A cross-belt deck throws parcels of up to 20 kg sideways at 1 m/s, in either direction, and its belt needs a surface to slide on. The belt is 416 mm wide and runs between side plates 424 mm apart. Four beams, 20 mm square with their long edges rounded to 2 mm, lie across under it, centred 75 and 205 mm to each side of the deck's middle. Their tops are 1.5 mm below the belt's running plane, and the two outermost have M4 threads in their outward faces, 140 mm to each side of the belt's centre line and 10 mm below the beam's top. The surroundings are dry but dusty; 500 a year are wanted.

Any coating here would wear off under the belt, so the bed is bare stainless 304, 1.5 mm thick to fill the gap above the beams. It is laser-cut and bent into a shallow channel, 433 mm long and 422 mm wide, 1 mm clear of each side plate.

The two flanges reach down over the outer beams and take the M4 screws from the ends, so no screw head breaks the surface that the belt slides on. The bends have a 3 mm outside radius, and the belt meets a round edge whichever way it runs. Between beams the sheet spans 130 mm. With 200 N in the middle it bends 200 × 130³ / (48 × 193,000 × 119) = 0.4 mm.

CAD program (FreeCAD, mm):

```python
"""Slider bed."""

import FreeCAD as App
import Part
from FreeCAD import Vector

SIDES = (1, -1)
LEFT = Vector(-1, 0, 0)
CLEAR = {3: 3.4, 4: 4.5, 5: 5.5, 6: 6.6, 8: 9, 10: 11}
DECK_INSIDE = 216
SIDE_T = 4
DECK_GAP = DECK_INSIDE - SIDE_T  # from the middle to each side plate
PULLEY_H = 51
DRUM_D = 50
BED_T, BED_FLANGE, BED_SCREW_Y, BEAM, BEAM_X = 1.5, 20, 140, 20, (-205, -75, 75, 205)
BED_Z = PULLEY_H + DRUM_D / 2
BEAM_Z = BED_Z - BED_T - BEAM / 2
BED_HALF = BEAM_X[-1] + BEAM / 2 + BED_T


def rounded_block(half_x, half_y, z, height, radius):
    """A block centred in x and y, with its two bottom edges along y rounded."""
    block = Part.makeBox(2 * half_x, 2 * half_y, height, Vector(-half_x, -half_y, z))
    edges = [e for e in block.Edges if abs(e.CenterOfMass.y) < 0.001 and abs(e.CenterOfMass.z - z) < 0.001]
    return block.makeFillet(radius, edges)


def make_slider_bed():
    """Lies upside down: the belt slides on z = 0"""
    half_y = DECK_GAP - 1
    height = BED_FLANGE + BED_T
    # each bend's inside radius is BED_T
    bed = rounded_block(BED_HALF, half_y, 0, height, 2 * BED_T)
    inside = rounded_block(BED_HALF - BED_T, half_y + 1, BED_T, height, BED_T)
    holes = [
        Part.makeCylinder(CLEAR[4] / 2, 2 * BED_HALF + 2, Vector(BED_HALF + 1, side * BED_SCREW_Y, BED_Z - BEAM_Z), LEFT)
        for side in SIDES
    ]
    return bed.cut(inside).cut(holes)


result = make_slider_bed()
Part.show(result)
```
